This pole takes current and heat from a clamped power semiconductor to a heat sink, and houses the sprung contact for the control electrode at the wafer's centre. The sink face is the datum: 25 mm across, with a central pin 3.5 mm wide and 1.8 mm high. At 7.8 mm the pole presses on a washer of 23 mm with a 6.5 mm hole.

A thin lid plate with a 23.1 mm hole is joined gas-tight round the pole, its underside at 1.5 mm. The contact's plastic cup is 4.9 mm across, 5.1 mm over its ribs and 5.3 mm high; its top must reach 8.1 mm. A wire sleeved to 1.1 mm leaves it radially at 3.6 mm height. The load is 8 kN, 942 A rms and about 500 W. We need 20,000 a year.

The height has to be shared between two cavities. The pin's hole takes 2 mm from below, with a flat floor, as a drill's point would break through. The cup's pocket takes 5 mm from above, which puts the cup's top at 8.1 mm. A web of 0.8 mm is left between them.

The pocket is 5 mm wide, so the cup's ribs are squeezed by 0.05 mm a side. A 2 mm slot, as deep as the pocket, lets the sleeved wire out with 0.45 mm on each side and is open at the top, so the wire drops in. After these cuts and the washer's hole, about 352 mm² of contact remains. That means 23 MPa and 2.7 A/mm².

Oxygen-free copper suits the current and the brazing furnace. The pole is turned from bar, with a 23 mm boss and a 26.4 mm shoulder whose top at 1.5 mm carries the lid plate. Pocket and slot are milled.

The model, in build123d:

```python
"""Cathode pole."""

from build123d import *

POLE_D = 25
POLE_CHAMFER = 0.2
HOLE_D = 3.6
HOLE_DEPTH = 2
CATHODE_H = 7.8
BOSS_D, POCKET_D, POCKET_Z, SLOT_W = 23, 5, 2.8, 2
LID_Z = 0.5
LID_RISE = 1
HEAD_H, POCKET_DEPTH = LID_Z + LID_RISE, CATHODE_H - POCKET_Z
SHOULDER_D = 26.4
UP = (Align.CENTER, Align.CENTER, Align.MIN)

with BuildPart() as pole:
    Cylinder(POLE_D / 2, HEAD_H, align=UP)
    with Locations((0, 0, LID_Z)):
        Cylinder(SHOULDER_D / 2, LID_RISE, align=UP)
    Cylinder(BOSS_D / 2, CATHODE_H, align=UP)
    Cylinder(HOLE_D / 2, HOLE_DEPTH, align=UP, mode=Mode.SUBTRACT)
    ends = pole.edges().filter_by(GeomType.CIRCLE).group_by(Axis.Z)
    chamfer(ends[0] + ends[-1], POLE_CHAMFER)
    with BuildSketch(Plane.XY.offset(POCKET_Z)):  # pocket for the guide cup, slot for the gate wire
        Circle(POCKET_D / 2)
        Rectangle(POLE_D / 2, SLOT_W, align=(Align.MIN, Align.CENTER))
    extrude(amount=POCKET_DEPTH, mode=Mode.SUBTRACT)

result = pole.part
```
